Design the front half of a plastic-pipe shear's body: jaw, head and fixed handle. Datum: blade pivot, with z = 0 on the joint to the back half. Sizes in mm.

- 63 pipe, cradle centre (-47, 3.5).
- Blade 2.7 thick, centred on the joint, tip radius 87, teeth to 44; pin 5.96.
- Lever pivot (32, -38), journal 5.9; lever nose reaches z = 8. This half stops the lever's 71° swing at both ends.
- Drive pawl 12 wide, centred on the joint, on the lever 13.5 from its pivot.
- Blade spring's hook sweeps at a radius of about 34, up to z = 1.6.
- Dowels fixed in the back half, 7 proud: 4 diameter at (-65, -53.9), 3 at (146.5, 68). Their spacing varies slightly.
- Screws: M4 at (-37.5, -58.8) and (46, 18), M3 at (101.5, 52.2).
- Blade-pin catch: 4 stud at (7, -5), sliding 1.8 at -29°, with two return springs.
- Latch on the 3 dowel, 6.4 thick at its hub.
- Grip on the handle's back, with two 4.4 posts.

This half takes 2.3 kN at the blade pin and 1.4 kN at the lever pivot. Site dirt and rain. 60,000 a year.

With this many seats on one piece, and 60,000 a year to carry a die, I choose a pressure die casting in A380 aluminium, powder coated.

The cheek is 12.5 mm deep with a floor of about 3.5 mm. It is hollowed between a 2.5 mm rim and 2 mm ribs, which keeps the walls even. Five spokes run from a curved rail toward the blade hub; four reach it, and the room for the catch's stud washer cuts the fifth off. Hub and rail stop 1.5 mm from the joint, so they guide the blade closely, while the slot around them is 2.2 mm deep.

The lever ear is 4.25 mm thick: 1,400 / (4.25 x 5.9) = 56 MPa mean bearing pressure.

The 4 mm dowel gets a round hole. The 3 mm dowel gets a slot 3.03 by 3.63 mm that points at the first, so it takes up the spacing error but still fixes the halves' angle. Holes and slot are machined in one set-up and masked from the paint.

The catch's stud runs in a slot through the cheek, and its springs lie in shallow beds against cast lugs.

CAD program (build123d, mm):

```python
"""Front half."""

from functools import cache
from math import cos, radians, sin, tan
from build123d import *

DRAFT, CORE_DRAFT = 1.5, 3
CHEEK_Z, HANDLE_Z = 12.5, 11
FLOOR_Z, RIM, RIB, POCKET_R, CORE_R = 9, 2.5, 2, 1.5, 0.8
CRADLE_R = 36
PIVOT = Vector(32, -38)
LATCH_AT = Vector(146.5, 68)
CHEEK = [(-78.3, -15.5, 3), (-87.2, -24.8, 4), (-79.5, -50, 38), (-46.5, -76.2, 50), (26.3, -51.1, 20), (40.9, -39.1, 6.5),
         (35.5, -26.5, 12), (36.5, -18, 1.3), (14, -38, 45), (-17.5, -33.8, 2.5), (-6, -21, 30), (-1.8, -12.5, 1), (6.5, -15.3, 2), (14.3, -1.3, 5), (30.5, 14.5, 45),
         (34.5, 43, 2), (19, 51.2, 6), (-1.5, 41.2, 100), (-19.5, 30.8, 4), (-11, 15, 38), (-10.3, -23.5, CRADLE_R),
         (-60, -37.5, CRADLE_R)]
SHOULDER, SHOULDER_R = [(8, 57, 0), (25, 43.8, 40), (40, 37.8, 0)], 7
HANDLE = [(35, -24, 2), (38, -13, 25), (61.5, 15.8, 80), (112, 46.8, 300), (151.7, 63.8, 4), (148.5, 80, 4), (54, 42, 10),
          (28, 44, 2), (22, 20, 10), (-20, -28, 2), (-16, -40, 2), (20, -40, 5)]
HANDLE_CROWN, HANDLE_R = [(8, 50.5, 0), (54, 34, 36), (95, 57, 300), (165, 85.5, 0)], 11.3
HANDLE_BEAD = [(39, 29, 0), (56, 19.5, 30), (92, 41.7, 200), (135.5, 62.5, 11), (140, 80, 0)]
HANDLE_BUMP = [(53, 9, 1), (58, 7, 2), (61.3, 10, 2), (58.5, 14.5, 1)]
HEAD_PANEL = [(5, 51, 1), (9.5, 43.5, 2), (2, 33, 30), (-8.3, 27.8, 2), (-1.8, 10.7, 2), (18.5, 23, 50), (29, 52, 1)]
LABEL = [(29.3, 18.5, 0.6), (41, 15.2, 0.6), (39.3, 11, 2), (33, -14.4, 2), (34.5, -21, 0.6), (18, -33, 0.6), (30.3, 13, 2)]
JAW_PANEL = [(-76, -60.5, 1), (-65.3, -50.4, 3), (-9.3, -54.6, 3), (2, -66.5, 1), (-35, -80, 1)]
JAW_GROOVE = [(-79, -56, 0), (-67.3, -45.3, 6), (-7.5, -49.8, 8), (5, -63, 0)]
SIGN_AT, SIGN_R, SIGN_TURN = (-73.5, -33), 10.5, 3
BEAD_W, BEAD_H, PANEL_DEEP, LABEL_DEEP = 2.4, 0.75, 0.8, 0.4
SCREWS = [(-37.5, -58.8), (46, 18)]
SCREW_SEAT, SCREW_SINK, SCREW_THREAD, SCREW_CLEARANCE = 6.5, 8.6, (4, 3), (4.5, 3.4)  # M4 and M3
GRIP_SCREW, GRIP_SCREW_SEAT, GRIP_SCREW_SINK = (101.5, 52.2), 2.5, 6.2
STOP_AT, STOP_D, LATCH_PIN_D = (-65, -53.9), 4, 3  # the blade's closing stop and the latch's pin are also the halves' dowels
DOWEL_L = 14
DOWEL_FIT = 0.03
DOWEL_DEEP = DOWEL_L / 2 + 0.9
DOWEL_SLOT, DOWEL_LINE = 0.6, (LATCH_AT - STOP_AT).get_angle(Vector(1, 0))  # the front half takes the latch's pin in a slot, so much longer than wide, that points at the stop pin
SLOT_Z = 2.2
GUIDE_Z = 1.5
HUB_R = 5.5
RAIL_R = 40.8
SLOT_R = 47.3
SPOKES = [-110, -45, -5, 35, 75]
TRACK_R, TRACK_W, TRACK_FROM, TRACK_TO = 32.5, 3, -43, 98  # the blade spring's hook runs between this rib of each half
RIBS = [((0, 0), (-10, 0)), ((-86, -37), (-68, -23)), ((-75, -56), (-58, -28)), ((-56, -68), (-48, -30)), ((-42, -70), (-25, -30)), ((-12, -66), (-8, -39.1)),
        ((-23.2, -67), (-23.2, -32.4)), ((-23.2, -47.8), (16.4, -47.8)), ((16.4, -56), (16.4, -36.4)),
        ((35.6, 18), (64, 17)), ((46, 18), (44, 44)), ((74, 20), (62, 46)), ((106, 41), (97, 62))]
BLADE_SLOT = [(-100, -72.5, 1), (-28, -33.5, 1), (20.3, 42, 1), (5.1, 72.4, 1), (-100, 60, 1)]
PAWL_ROOM = [(33, -40, 2), (33.1, -23, 0.8), (30.8, -21, 0.8), (35.7, -3, 3), (60, 0, 2), (60, -40, 2)]
SHOULDER_ROOM = [(5, 40.8, 1), (22, 36, 38), (33.5, 23, 1), (33, 33, 5), (15.5, 46.5, 2)]
NOSE_ROOM = [(23.6, -34.5, 8.2), (23.6, -60, 2), (50, -60, 2), (50, -9.9, 2)]
LATCH_ROOM = [(135.1, 68.75, 1), (144.7, 74.55, 3), (165, 74.55, 1), (165, 55.5, 1), (135.8, 63.4, 1)]
BLADE_PIN_D = 6
PIVOT_D = 6
FORK_Z = 6.5
EAR_Z = 8.25
ARM_CROWN, ARM_R = [(14, -31.5, 0), (43, -8.7, 22), (88, -8.7, 110), (122, -17.8, 250), (145, -26.5, 20), (168, -41, 0)], 10.3
PROUD = 0.8
GRIP_T = 2.7
BACK_WALL = 2.1
FLARE = 10
GRIP_PLAY = 0.3
POST_D = 4.4
POST_L = 10.5
POST_SEAT, POST_SINK, POST_CLEARANCE, POST_PAD = 13, 4.8, 2.6, 7
GRIPS = {
    "handle": dict(crown=HANDLE_CROWN, radius=HANDLE_R, side=-1, pull=110, keys=(31, 16.5), ribs=(63, 10, 13), posts=(77, 116),
                   carrier=[(27, 51, 0), (43.5, 27.2, 18), (62, 27.3, 26), (97, 48.7, 200), (134.3, 66.2, 9), (139, 85, 0)],
                   skin=[(29.5, 52, 0), (44.7, 29.9, 15), (61.3, 30, 24), (96, 51, 200), (132, 68, 6.5), (136.3, 85, 0)]),
    "lever": dict(crown=ARM_CROWN, radius=ARM_R, side=1, pull=-102, keys=(19.5, 17.7), ribs=(78.5, 8, 8), posts=(52, 92, 128),
                  carrier=[(145.5, -38, 0), (142.3, -19.3, 7), (100, -3.5, 300), (42, 2.8, 12), (33, -28, 0)],
                  skin=[(142.8, -37, 0), (140, -21.2, 4.5), (99.5, -6, 300), (43.8, 0, 9.5), (35.7, -27, 0)])}
KEYS, KEY = 6, [(-1.5, -2, 0), (2.5, -1, 0.7), (2.5, 1, 0.7), (-1.5, 2, 0)]
STUD_AT, CATCH_TURN, CATCH_TRAVEL, CATCH_Z = Vector(7, -5), -29, 1.8, 12.7
CATCH_PLACE = Location(STUD_AT, CATCH_TURN)
STUD_D = 4
STUD_PLAY = 0.7
STUD_WASHER = (7, 3.2, 0.5)
WING_AT, WING_ROOM, LUG, WING_BED = 6.5, (-4.9, 3, 2.8, 1.4), 2, 1.2
LATCH_Z = 3.2
LATCH_PLAY = 0.25


def polar(r, angle):
    return r * cos(radians(angle)), r * sin(radians(angle))


def path(corners, close=False):
    """Straight lines from corner to corner, joined by tangent arcs."""
    spots, ends, arcs = [Vector(c[:2]) for c in corners], [], []
    for before, spot, after, (_, _, r) in zip(spots[-1:] + spots, spots, spots[1:] + spots[:1], corners):
        come, go = (spot - before).normalized(), (after - spot).normalized()
        back = r * (go - come).length / (go + come).length
        ends.append((spot - come * back, spot + go * back))
        if r:
            arcs.append(Edge.make_tangent_arc(ends[-1][0], come, ends[-1][1]))
    lines = [Edge.make_line(a[1], b[0]) for a, b in zip(ends, ends[1:] + ends[:close])]
    return Wire(lines + arcs)


def outline(corners):
    with BuildSketch() as sketch:
        make_face(path(corners, close=True).edges())
    return sketch.face()


def band(corners, width):
    """A strip with round ends along a line."""
    with BuildSketch() as sketch:
        SlotArc(path(corners), width)
    return sketch.face()


def box(long, wide, r):
    return [(x * long / 2, y * wide / 2, r) for x, y in ((-1, -1), (1, -1), (1, 1), (-1, 1))]


def disc(at, r):
    return Face(Wire.make_circle(r, Plane((*tuple(at)[:2], 0))))


def slab(face, z0, z1, angle=DRAFT, edge=0):
    """A face drawn from z0 to z1, narrowing by the draft angle, its far edge rounded."""
    with BuildPart() as part:
        extrude(face, abs(z1 - z0), dir=(0, 0, 1))
        draft(part.faces().sort_by(Axis.Z)[1:-1], Plane.XY, angle)
        if edge:
            fillet(part.faces().sort_by(Axis.Z)[-1].edges(), edge)
    return (part.part if z1 > z0 else part.part.mirror(Plane.XY)).moved(Location((0, 0, z0)))


@cache
def rounded(name, depth=0, reach=45):
    """A handle's round back, at a depth under the grip's surface; its flanks flare toward the other handle."""
    grip = GRIPS[name]
    line, r, side = path(grip["crown"]), grip["radius"], grip["side"]
    apex = r - (r - depth) / sin(radians(FLARE))
    wide = (reach - apex) * tan(radians(FLARE))
    across = Plane(line @ 0, x_dir=(line % 0).rotate(Axis.Z, 90 * side), z_dir=line % 0)
    with BuildPart() as part:
        sweep(across * outline([(apex, 0, r - depth), (reach, -wide, 0), (reach, wide, 0)]), line)
    return part.part


@cache
def grip_field(name, layer, play=0):
    """What the carrier or the skin covers, seen from the side. Keys of the carrier reach into the skin."""
    grip = GRIPS[name]
    with BuildPart() as part:
        field = outline(grip[layer])
        add(slab(Face(field.outer_wire().offset_2d(play, Kind.INTERSECTION)) if play else field, CHEEK_Z, 0))
        if layer == "skin":
            first, step = grip["keys"]
            for k in range(KEYS):
                at = path(grip["skin"]).position_at(first + k * step, PositionMode.LENGTH)
                extrude(Location(at, grip["pull"]) * outline(KEY), CHEEK_Z, mode=Mode.SUBTRACT)
        elif name == "handle":
            add(slab(disc(GRIP_SCREW, GRIP_SCREW_SINK / 2 + 0.6 + play), CHEEK_Z, 0))
        mirror(about=Plane.XY)
    return part.part


def post_places(name):
    """On a grip's crown, with Z into the handle along the mould's pull."""
    grip = GRIPS[name]
    return [Location(Plane(path(grip["crown"]).position_at(far, PositionMode.LENGTH), x_dir=(0, 0, 1), z_dir=(*polar(-1, grip["pull"]), 0))) for far in grip["posts"]]


def posts(name, profile):
    return [place * turned(profile) for place in post_places(name)]


@cache
def body_outside():
    """One half, solid: the cheek with its panels, and the handle with its bead, bump and rebate."""
    with BuildPart() as handle:
        add(slab(outline(HANDLE), 0, HANDLE_Z, edge=1))
        add(rounded("handle", PROUD, 110), mode=Mode.INTERSECT)
        add(slab(outline(LABEL), HANDLE_Z + 0.1, HANDLE_Z - LABEL_DEEP), mode=Mode.SUBTRACT)
        add(slab(band(HANDLE_BEAD, BEAD_W + 0.5), 0, HANDLE_Z + BEAD_H) & rounded("handle", PROUD - BEAD_H))
        add(slab(outline(HANDLE_BUMP), 0, HANDLE_Z - 2, edge=0.6))
    with BuildSketch() as sign:
        with Locations(SIGN_AT):
            RegularPolygon(SIGN_R, 3, rotation=SIGN_TURN)
        fillet(sign.vertices(), 2.8)
    with BuildPart() as part:
        add(slab(outline(CHEEK), 0, CHEEK_Z, edge=0.7))
        line = path(SHOULDER)
        across = Plane(line @ 0, x_dir=(line % 0).rotate(Axis.Z, -90), z_dir=-(line % 0))
        sweep(across * outline([(0, -1, 0), (0.5, CHEEK_Z - 0.3, SHOULDER_R), (10, CHEEK_Z + 0.5, 0), (-9, 16, 0), (-9, -1, 0)]), line, mode=Mode.SUBTRACT)
        for panel in (outline(HEAD_PANEL), outline(JAW_PANEL), band(JAW_GROOVE, BEAD_W)):
            add(slab(panel, CHEEK_Z + 0.1, CHEEK_Z - PANEL_DEEP, 20), mode=Mode.SUBTRACT)
        add(slab(sign.face(), CHEEK_Z + 0.1, CHEEK_Z - LABEL_DEEP, 20), mode=Mode.SUBTRACT)
        add(slab(Face(sign.wire().offset_2d(-1.5)), CHEEK_Z - 1, CHEEK_Z, 10))
        add(slab(Face(sign.wire().offset_2d(-2.5)), CHEEK_Z + 0.1, CHEEK_Z - LABEL_DEEP, 10), mode=Mode.SUBTRACT)
        add(handle.part)
        add(grip_field("handle", "carrier", GRIP_PLAY) - rounded("handle", GRIP_T), mode=Mode.SUBTRACT)
    return part.part


@cache
def body_pockets():
    """The hollows between rim, ribs, rail and bosses."""
    with BuildSketch() as sketch:
        add([outline(CHEEK), outline(HANDLE)])
        offset(amount=-RIM)
        with BuildSketch(mode=Mode.SUBTRACT):
            Circle(RAIL_R)
            Circle(RAIL_R - RIB, mode=Mode.SUBTRACT)
            Circle(HUB_R)
            SlotArc(Edge.make_circle(TRACK_R, start_angle=TRACK_FROM, end_angle=TRACK_TO), TRACK_W)
            tie = (polar(TRACK_R, TRACK_TO), polar(RAIL_R - RIB, TRACK_TO))
            for a, b in [*RIBS, tie, *[((0, 0), polar(RAIL_R - RIB, angle)) for angle in SPOKES]]:
                SlotCenterPoint((Vector(a) + b) / 2, b, RIB)
            with Locations(SCREWS):
                Circle(SCREW_SINK / 2 + 1.2)
            with Locations(GRIP_SCREW):
                Circle(GRIP_SCREW_SINK / 2 + 1.2)
            with Locations(LATCH_AT):
                Circle(16)
            with Locations(STOP_AT):
                Circle(STOP_D / 2 + RIM)
            add(Face(outline(NOSE_ROOM).outer_wire().offset_2d(RIB)))
            for place in post_places("handle"):
                with Locations(Location(place.position, GRIPS["handle"]["pull"])):
                    Rectangle(4 * POST_SEAT, RIB)
                    SlotCenterPoint((-1.5 * POST_SEAT, 0), (-POST_SEAT + 0.5, 0), POST_PAD)
    return [Face(face.outer_wire().offset_2d(-POCKET_R).offset_2d(POCKET_R)) for face in sketch.faces()]


def pocket(face):
    """In the handle, a pocket's floor follows the round back."""
    with BuildPart() as part:
        add(slab(face, 0, FLOOR_Z, CORE_DRAFT))
        if min(face.center().X, face.center().Y) > 25:
            add(rounded("handle", GRIP_T + BACK_WALL, 110), mode=Mode.INTERSECT)
        fillet([edge for edge in part.edges() if edge.center().Z > 0.01], CORE_R)
    return part.part


@cache
def body_hollow():
    """What the die's core forms in both halves: pockets, the blade's slot beside hub and rail, and room for what moves."""
    with BuildPart() as part:
        add(slab(outline(BLADE_SLOT), 0, SLOT_Z, CORE_DRAFT))
        add(slab(disc((0, 0), SLOT_R), 0, SLOT_Z, CORE_DRAFT))
        add(slab(disc((0, 0), RAIL_R + 0.2), FLOOR_Z, GUIDE_Z, 1) - slab(disc((0, 0), RAIL_R - RIB - 0.2), GUIDE_Z, FLOOR_Z, 1), mode=Mode.SUBTRACT)
        add(slab(disc((0, 0), HUB_R + 0.2), FLOOR_Z, GUIDE_Z, 1), mode=Mode.SUBTRACT)
        add([pocket(face) for face in body_pockets()])
        add(slab(outline(SHOULDER_ROOM), 0, FLOOR_Z - 1, CORE_DRAFT, 0.5))
        for room, top in ((PAWL_ROOM, FORK_Z), (NOSE_ROOM, EAR_Z), (LATCH_ROOM, LATCH_Z + LATCH_PLAY)):
            add(slab(outline(room), 0, top, CORE_DRAFT))
        add(slab(disc(SCREWS[1], SCREW_THREAD[0] - 0.8), 0, SLOT_Z, CORE_DRAFT))
        add(slab(disc(STOP_AT, STOP_D / 2 + 0.8), 0, SLOT_Z, CORE_DRAFT))
        room = POST_D / 2 + GRIP_PLAY
        bore = [(room, 0), (room, POST_L), (POST_CLEARANCE / 2, POST_L), (POST_CLEARANCE / 2, POST_SEAT), (POST_SINK / 2, POST_SEAT), (POST_SINK / 2, 22)]
        add([split(post, Plane.XY, mode=Mode.PRIVATE) for post in posts("handle", bore)])
    return part.part


@cache
def front_outside():
    with BuildPart() as part:
        add(body_outside())
        add(CATCH_PLACE * slab(disc((CATCH_TRAVEL / 2, 0), STUD_D), FLOOR_Z, CHEEK_Z))
        near, far, wide, high = WING_ROOM
        for side in (-1, 1):  # each spring lies compressed in its bed, against a lug, before the catch goes on
            bed = Pos((near + far - LUG) / 2, side * WING_AT) * outline(box(far - near - LUG + 0.3, wide, 0.2))
            add(CATCH_PLACE * slab(bed, CHEEK_Z + 0.1, CHEEK_Z - WING_BED), mode=Mode.SUBTRACT)
            lug = Pos(far - LUG / 2, side * WING_AT) * outline(box(LUG, wide - 0.4, 0.4))
            add(CATCH_PLACE * slab(lug, CHEEK_Z - WING_BED, CATCH_Z + high - 0.3))
        sinks = [*[(at, SCREW_SINK, SCREW_SEAT) for at in SCREWS], (GRIP_SCREW, GRIP_SCREW_SINK, GRIP_SCREW_SEAT)]
        add([slab(disc(spot, d / 2 + (CHEEK_Z - seat) * tan(radians(2))), CHEEK_Z, seat, 2) for spot, d, seat in sinks], mode=Mode.SUBTRACT)
    return part.part


@cache
def front_inside():
    with BuildPart() as part:
        add(body_hollow())
        for d, z0, z1 in ((STUD_WASHER[0] + 1.4, 0, FLOOR_Z), (STUD_D + STUD_PLAY, FLOOR_Z - 0.1, CHEEK_Z)):
            with BuildSketch() as slot:
                SlotCenterPoint(((CATCH_TRAVEL - 0.25) / 2, 0), (0, 0), d)
            add(CATCH_PLACE * slab(slot.face(), z0, z1))
    return part.part


def half(outside, inside, screw_holes, dowel_holes):
    with BuildPart() as part:
        add(outside)
        add(inside, mode=Mode.SUBTRACT)
        with BuildSketch():
            for spots, d in (([(0, 0)], BLADE_PIN_D), ([PIVOT], PIVOT_D), (SCREWS, screw_holes[0]), ([GRIP_SCREW], screw_holes[1])):
                with Locations(spots):
                    Circle(d / 2)
        extrude(amount=CHEEK_Z, mode=Mode.SUBTRACT)
        extrude(dowel_holes, DOWEL_DEEP, dir=(0, 0, 1), mode=Mode.SUBTRACT)
    return part.part


def turned(profile, groove=None):
    with BuildPart() as part:
        with BuildSketch(Plane.XZ):
            Polygon((0, profile[0][1]), *profile, (0, profile[-1][1]), align=None)
            if groove:
                r, z0, z1 = groove
                Polygon((r, z0), (r + 2, z0), (r + 2, z1), (r, z1), align=None, mode=Mode.SUBTRACT)
        revolve(axis=Axis.Z)
    return part.part


with BuildSketch() as dowel_holes:
    with Locations(STOP_AT):
        Circle((STOP_D + DOWEL_FIT) / 2)
    with Locations(LATCH_AT):
        SlotCenterToCenter(DOWEL_SLOT, LATCH_PIN_D + DOWEL_FIT, rotation=DOWEL_LINE)

result = half(front_outside(), front_inside(), SCREW_CLEARANCE, dowel_holes.faces())
```
